Under the sloping stainless top plate of a wafer cleaner's keypad console, a skirt carries the plate against fingers pressing 1.6 N keys, and shuts splashes of water and dilute ammonia out at the front and sides. In plan it follows the plate's edge: 212 wide, with straight sides that reach 92 from the cabinet's face and a bowed front that reaches 111 in the middle. Measured from the middle of the cabinet's lower front edge, the plate's underside starts 57.5 up at the cabinet and falls forward at 13 degrees; four M4 screws come out of the cabinet at x = ±95, 13 and 33 up, into nuts on the console floor's upright back, which stands 1.5 before the cabinet; a ribbon needs the middle free for 21 to each side; and 40 skirts are needed a year.

One strip makes the front and both sides, so no upright seam shows. It is laser-cut from 304 stainless, rolled to the bow's radius of 305, and folded at the corners. Stainless welds to the stainless top plate, and sheet of 1.5 just fills the space between the cabinet and the floor's back.

The upper edge follows the plate's slope right back to the cabinet: it is 31.8 high at the middle of the bow, 36.2 at the front corners and 57.46 at the cabinet. If it ended level at 56.5 there, each side would let splashes in through a wedge up to 57.46 - 56.5 = 0.96 high and 0.96 / tan 13° = 4.2 long. A laser cuts square to the sheet, but at the bow and the tabs the slope rises by up to 1.5 × tan 13° = 0.35 from one face of the sheet to the other. So the strip is cut 0.4 too high, and its edge is ground flat to the slope after folding. The plate then lies on the whole edge. Its weld runs round the bend as far as the tab, and is dressed flush so that the tab still lies flat on the cabinet.

At the rear, a tab 18 wide turns in on each side. The four screws clamp these tabs between cabinet and floor, so the skirt needs no nuts of its own. Its holes are 5.4 wide, which leaves an M4 screw 0.7 all round, and the nuts alone have to meet the screws. Between the tabs 212 - 2 × 18 = 176 stays open, far more than the ribbon needs.

The model, in CadQuery:

```python
"""Console skirt."""

import cadquery as cq

SHEET, BEND_R = 1.5, 1.5
CONSOLE_W, CONSOLE_H, CONSOLE_SIDE, CONSOLE_OUT, CONSOLE_SLOPE = 212, 59, 92, 111, 13
CONSOLE_TAB = 18
CONSOLE_SCREWS = [(x, z) for x in (-95, 95) for z in (13, 33)]
CLINCH = {3: (4.2, 6.3, 1.5), 4: (5.4, 7.9, 2), 8: (10.5, 12.7, 5.5)}  # hole, body, height

half = CONSOLE_W / 2
opening = half - CONSOLE_TAB

above = (
    cq.Workplane("XY", origin=(0, 0, CONSOLE_H))
    .transformed(rotate=(CONSOLE_SLOPE, 0, 0))
    .workplane(offset=-SHEET)
    .rect(2 * CONSOLE_W, 3 * CONSOLE_OUT)
    .extrude(CONSOLE_H)
)
outside = (
    cq.Workplane("XY")
    .moveTo(half, -CONSOLE_SIDE)
    .lineTo(half, 0)
    .lineTo(-half, 0)
    .lineTo(-half, -CONSOLE_SIDE)
    .threePointArc((0, -CONSOLE_OUT), (half, -CONSOLE_SIDE))
    .close()
    .extrude(CONSOLE_H)
    .edges("|Z")
    .fillet(BEND_R + SHEET)
)

walls = outside.faces().filter(lambda face: abs(face.normalAt().z) < 0.01)
skirt = cq.Workplane("XY").newObject([face.thicken(-SHEET) for face in walls.vals()]).combine()
skirt = skirt.cut(above)  # the edge is ground to the plate's slope, right back to the cabinet
skirt = skirt.cut(
    cq.Workplane("XY", origin=(0, -SHEET / 2, 0))
    .box(2 * opening, SHEET, CONSOLE_H, centered=(True, True, False))
)
skirt = skirt.cut(
    cq.Workplane("XZ").pushPoints(CONSOLE_SCREWS).circle(CLINCH[4][0] / 2).extrude(SHEET)
)

result = skirt
```
